When the catches of an oven's tall service panel are opened, the panel leans outward about its foot. A stay on its inner face must stop it before it falls on the operator, yet let it be lifted off without tools.

Datum: the tilting line at the panel's foot, 1.2 mm inside its inner face.

- The panel weighs 85 N; its centre of mass is 570 mm above the line.
- It shall stop at 5°, and come free when then lifted by 12 mm.
- Fixed keeper: an upright plate 4 mm thick, its far face 21.6 mm inside the line. Its window is 12 wide and 28 high, with the lower edge 1,109.6 above the line.
- The panel's top flange is 1,144 above the line.
- With the panel shut, a wall stands 167 mm inside the line.
- Room air, 5 to 40 °C.
- 150 a year.

At the keeper's height a lean of 5° moves the panel out by 1,110 × sin 5° = 97 mm. The stay is therefore a long arm through the window, with a barb at its end. Shut, it reaches about 130 mm in from the panel, short of the wall.

The barb hangs 10 mm below the arm. In the leaning position the arm runs 3 mm above the window's lower edge, so 7 mm of barb catch behind the keeper. Lifting by 12 mm raises the barb 5 mm clear, and the panel comes away. The barb is drawn turned by 5°, so that its face meets the keeper flat.

The load is small: the panel's centre drops 2 mm, which gives 85 N × 2 mm = 0.2 J. A flat profile of 3 mm S235, with an arm 10 high, is ample and has 4.5 mm of play on each side in the window.

It is laser cut without a bend, tumbled to blunt its edges, welded to the panel and powder coated.

The part in OpenSCAD (millimetres):

```openscad
// Panel stay. An arm that reaches through the keeper's window; its barb meets the keeper when the panel leans out.
// Drawn in its place in the oven: x = 0 is the cabinet's left side, z = 0 the floor, and the panel leans out toward +x.
// The brief's datum, the tilting line, lies at PANEL_FOOT.

$fn = 96;

THIN = 1.2;  // walls
WIDTH = 1118;
HEIGHT = 1200;
Z0 = 100;  // height of the casters
Z1 = Z0 + HEIGHT;
PANEL_MARGIN = 25;
PANEL_GAP = 2;
PANEL_DEEP = 18;
REVEAL = 20;
SILL_Z = Z0 + PANEL_MARGIN;
HEAD_Z = Z1 - PANEL_MARGIN;
PANEL_FOOT = [WIDTH - 2 * THIN, SILL_Z + 2 * THIN];  // the bend that it tilts on, in x and z
PANEL_TILT = 5;
STAY_T = 3;
STAY_ARM = 10;
STAY_PLAY = 3;
STAY_Z = 1237;  // the lower edge of the keeper's window
STAY_KEEPER_X = WIDTH - REVEAL - 4;

// The arc that rounds corner p between its neighbours a and b.
function rounded(a, p, b, radius) =
    let (
        u = (a - p) / norm(a - p),
        v = (b - p) / norm(b - p),
        half = acos(u * v) / 2,
        centre = p + (u + v) / norm(u + v) * radius / sin(half),
        from = p + u * radius / tan(half) - centre,
        start = atan2(from.y, from.x),
        turn = sign(u.y * v.x - u.x * v.y) * (180 - 2 * half),
        steps = ceil($fn * abs(turn) / 360)
    )
    [for (i = [0 : steps]) centre + radius * [cos(start + turn * i / steps), sin(start + turn * i / steps)]];

function xy(p) = [p.x, p.y];

// A face from [x, y] or [x, y, corner radius] points.
module outline(points) {
    n = len(points);
    polygon([
        for (i = [0 : n - 1])
            let (p = points[i])
            each len(p) == 3
                ? rounded(xy(points[(i + n - 1) % n]), xy(p), xy(points[(i + 1) % n]), p[2])
                : [p]
    ]);
}

catch = STAY_KEEPER_X;
under = STAY_Z + STAY_PLAY;
face = WIDTH - THIN;
edge = WIDTH - PANEL_DEEP + 2;
top = HEAD_Z - PANEL_GAP - THIN;

function leaning(x, z) =
    let (d = [x, z] - PANEL_FOOT, c = cos(PANEL_TILT), s = sin(PANEL_TILT))
    PANEL_FOOT + [d.x * c - d.y * s, d.x * s + d.y * c];

barb = [
    [each leaning(catch - STAY_ARM, under + STAY_ARM), 4],
    [each leaning(catch - STAY_ARM, under - STAY_ARM), 4],
    [each leaning(catch, under - STAY_ARM), 2],
    [each leaning(catch, under), 1.5]
];
root = [
    [edge, under, 4],
    [face - 4, under - 20],
    [face, under - 20],
    [face, top - 3],
    [face - 3, top],
    [edge, top],
    [edge, under + STAY_ARM, 4]
];

module stay() {
    rotate([90, 0, 0])
        linear_extrude(height = STAY_T, center = true)
            outline(concat(barb, root));
}

stay();
```
